Distances are behind the robot's centre, or to each side of its centreline; heights are from the floor.

- Holds two things at the tail of a floor robot: a magnetic strip sensor and the charging socket.
- Deck above: 3 mm steel, underside 20 high, tapped M3 at 184 and 204 behind, 50 to each side. The steel ends at 214.
- Sensor: 18 x 102 mm, its base 20 high, centre 248 behind, M3 screws 58 to each side. No magnetic sheet within 25 mm of it.
- Socket: 16 mm thread, for a 2 mm panel, on the centreline 70 high. It looks out through a 26 mm hole in a round cover of 267 inner radius.
- The plug is pushed in with up to 50 N.
- Nothing lower than 15 above the floor.
- 300 needed a year.

The plate must be non-magnetic, yet stiff enough for a plug to be pushed against it. Aluminium does both, so it is one laser-cut and folded piece of 2 mm 5052, which is also the panel thickness the socket wants.

The flat part lies under the deck on four M3 screws and reaches back past the steel's edge. It is 132 mm wide, which leaves 8 mm outside the sensor's screw centres. Those screws go into clinch nuts pressed in from below.

A tab 32 mm wide folds up at the tail, with a 16.2 mm hole for the socket. Its outer face stands at 266.2 mm, so its edges stay about 0.3 mm clear of the round cover. The plug's 50 N acts 51 mm above the flat part: 2,550 N mm on a section of 32 x 2 mm gives 120 MPa, below this alloy's yield of about 190.

The plate's underside is 18 mm above the floor.

CAD program (CadQuery, mm):

```python
"""Sensor plate. X and Y count from the robot's centre, X forward, so the tail lies at negative X. Z = 0 is the plate's underside, 18 above the floor."""

import math
import cadquery as cq

COVER_R = 270
COVER_T = 3
SOCKET_Z = 70
FLOOR_Z = 20
SOCKET_TAB = (32, 68)
STRIP_X = (160, -248)
STRIP_SCREWS = 116
SENSOR_PLATE_X, SENSOR_PLATE_W, SENSOR_PLATE_SCREWS, SENSOR_PLATE_T = -194, 132, (20, 100), 2
SOCKET_THREAD = 16  # thread, pitch 1 mm
M3 = 3.4
CLINCH = {3: (4.2, 6.3, 1.5), 5: (6.4, 8.7, 2), 6: (8.7, 11, 4)}  # self-clinching nuts: hole, body, height


def flange(a, b, t, height):
    """Folded up from the edge a to b of a plate that lies on Z = 0, left of that edge. Its outer face is 2 t beyond the edge."""
    way = cq.Vector(*b) - cq.Vector(*a)
    at, mid = cq.Plane(origin=a, xDir=way.cross(cq.Vector(0, 0, 1)), normal=way * -1), math.sqrt(0.5)
    return (
        cq.Workplane(at)
        .moveTo(0, 0)
        .threePointArc((2 * t * mid, 2 * t * (1 - mid)), (2 * t, 2 * t))
        .lineTo(2 * t, height)
        .lineTo(t, height)
        .lineTo(t, 2 * t)
        .threePointArc((t * mid, t * (2 - mid)), (0, t))
        .close()
        .extrude(-way.Length)
    )


STRIP_HOLES = [(x, s * STRIP_SCREWS / 2) for x in STRIP_X for s in (1, -1)]


def tab_face(r, wide):
    """How far out a flat tab stands whose edges touch a cover of outer radius r."""
    return math.sqrt((r - COVER_T) ** 2 - (wide / 2) ** 2)


SOCKET_FACE = tab_face(COVER_R, SOCKET_TAB[0]) - 0.3

t, root = SENSOR_PLATE_T, 2 * SENSOR_PLATE_T - SOCKET_FACE

plate = (
    cq.Workplane("XY", origin=(SENSOR_PLATE_X + SENSOR_PLATE_SCREWS[0] - 100, 0, 0))
    .box(100, SENSOR_PLATE_W, t, centered=(False, True, False))
    .edges("|Z")
    .fillet(6)
    .intersect(cq.Workplane("XY").circle(-root - 1).extrude(t))
)
tab = cq.Workplane("XY", origin=(root, 0, 0)).box(8, SOCKET_TAB[0], t, centered=(False, True, False))
screws = (
    cq.Workplane("XY", origin=(SENSOR_PLATE_X, 0, 0))
    .rarray(*SENSOR_PLATE_SCREWS, 2, 2)
    .circle(M3 / 2)
    .extrude(t)
)
nuts = cq.Workplane("XY").pushPoints(STRIP_HOLES[2:]).circle(CLINCH[3][0] / 2).extrude(t)
socket = (
    cq.Workplane("YZ", origin=(-SOCKET_FACE, 0, SOCKET_Z - FLOOR_Z + t))
    .circle(SOCKET_THREAD / 2 + 0.1)
    .extrude(1.5 * t, both=True)
)

result = (
    plate.union(tab)
    .cut(screws)
    .cut(nuts)
    .union(flange((root, SOCKET_TAB[0] / 2, 0), (root, -SOCKET_TAB[0] / 2, 0), t, SOCKET_TAB[1]))
    .cut(socket)
)
```
